- Backs a 2.5 mm ASA boat deck under an electronics box, so that screws have something to bite. One per boat, 150 a year.
- Datum: the box's centre, on the deck's underside; x aft.
- Hatch ring: its 178 mm spigot passes down at x = 15. Eight 4.2 mm tapping screws on a 97 mm radius round it, at 20, 60, 120 and 160° to each side, reach 8.5 mm below the datum.
- Two M4 × 30 screws come up from below at x = −114, y = ±86. The box's threads start 4.5 mm above the datum and are 18 mm deep.
- Two cable glands, already on the box, with 18 mm nuts that reach 0.5 mm below the datum, at (−105, 66) and (−72, −77); a 12 mm aerial stud at (95, −82), which ends 12.5 mm below the datum and whose 2.5 mm nut tightens against the plate.
- The box is 250 × 194 mm. The deck's underside is flat for 210 mm across.
- Dry, closed hull.

Two sets of screws settle the thickness. The tapping screws reach 8.5 mm down, so 10 mm of plate hides their points. The M4 screws need at least 7.5 mm, or they would run past the box's threads; with 10 mm they engage 15.5 mm. The aerial's stud sets the upper limit: 10 mm of plate leaves just the 2.5 mm that its nut needs.

ABS bonds to the deck and takes tapping screws in 3.3 mm pilot holes. The part is a flat outline with holes, so it is routed from sheet and needs no mould. A laser would melt and char ABS this thick, and the fumes are toxic.

The plate is 254 × 202 mm, a little larger than the box, to back its whole edge. The 178.6 mm hatch hole leaves 11.7 mm of plate at each side. Holes of 23 mm clear the gland nuts, and the M4 screws pass 4.5 mm holes with their heads on the plate.

The model, in build123d:

```python
"""Doubler. Under the aft deck; takes the hatch ring's screws, and the heads of the box's corner screws.

x runs aft, y to starboard, z up. z = 0 is the plate's lower face; the deck's underside is at z = 10.
"""

import math
from build123d import *

SIDES = (-1, 1)  # port, starboard
BOX = (250, 194, 9)  # length, width and corner radius at the foot
LID_SCREWS = [(i * 114, j * 86) for i in SIDES for j in SIDES]
CORNER_SCREWS = [(x, y) for x, y in LID_SCREWS if x < 0]  # from under the deck into the front columns, to hold that end on its gasket
FLOOR_GLANDS, GLAND_ROOM = [(-105, 66), (-72, -77)], 23  # M12 x 1.5, from the box's middle
AERIAL_AT, AERIAL_HOLE = (95, -82), 12.5
HATCH_X = 15  # from the box's middle
RING = dict(flange=206, flats=184, flange_t=6, spigot=178, depth=12.5, seat=176.4, seat_depth=2.1, mouth=170.4, mouth_depth=7)
HATCH_HOLE = RING["spigot"] + 0.6
HATCH_SCREWS = [(97 * math.cos(math.radians(a)), s * 97 * math.sin(math.radians(a))) for a in (20, 60, 120, 160) for s in SIDES]
DOUBLER_T = 10


def box_openings(gland_hole, screw_hole):
    """x, y and diameter of the holes that run through the box's floor and all that lies under it."""
    return [(HATCH_X, 0, HATCH_HOLE), *((x, y, gland_hole) for x, y in FLOOR_GLANDS), (*AERIAL_AT, AERIAL_HOLE), *((HATCH_X + x, y, screw_hole) for x, y in HATCH_SCREWS)]


def corner_holes(d):
    return [(x, y, d) for x, y in CORNER_SCREWS]


def circles(holes):
    with BuildSketch() as sketch:
        for x, y, d in holes:
            with Locations((x, y)):
                Circle(d / 2)
    return sketch.sketch


with BuildPart() as plate:
    with BuildSketch():
        RectangleRounded(BOX[0] + 4, BOX[1] + 8, BOX[2])
        add(circles(box_openings(GLAND_ROOM, 3.3) + corner_holes(4.5)), mode=Mode.SUBTRACT)
    extrude(amount=DOUBLER_T)

result = plate.part
```
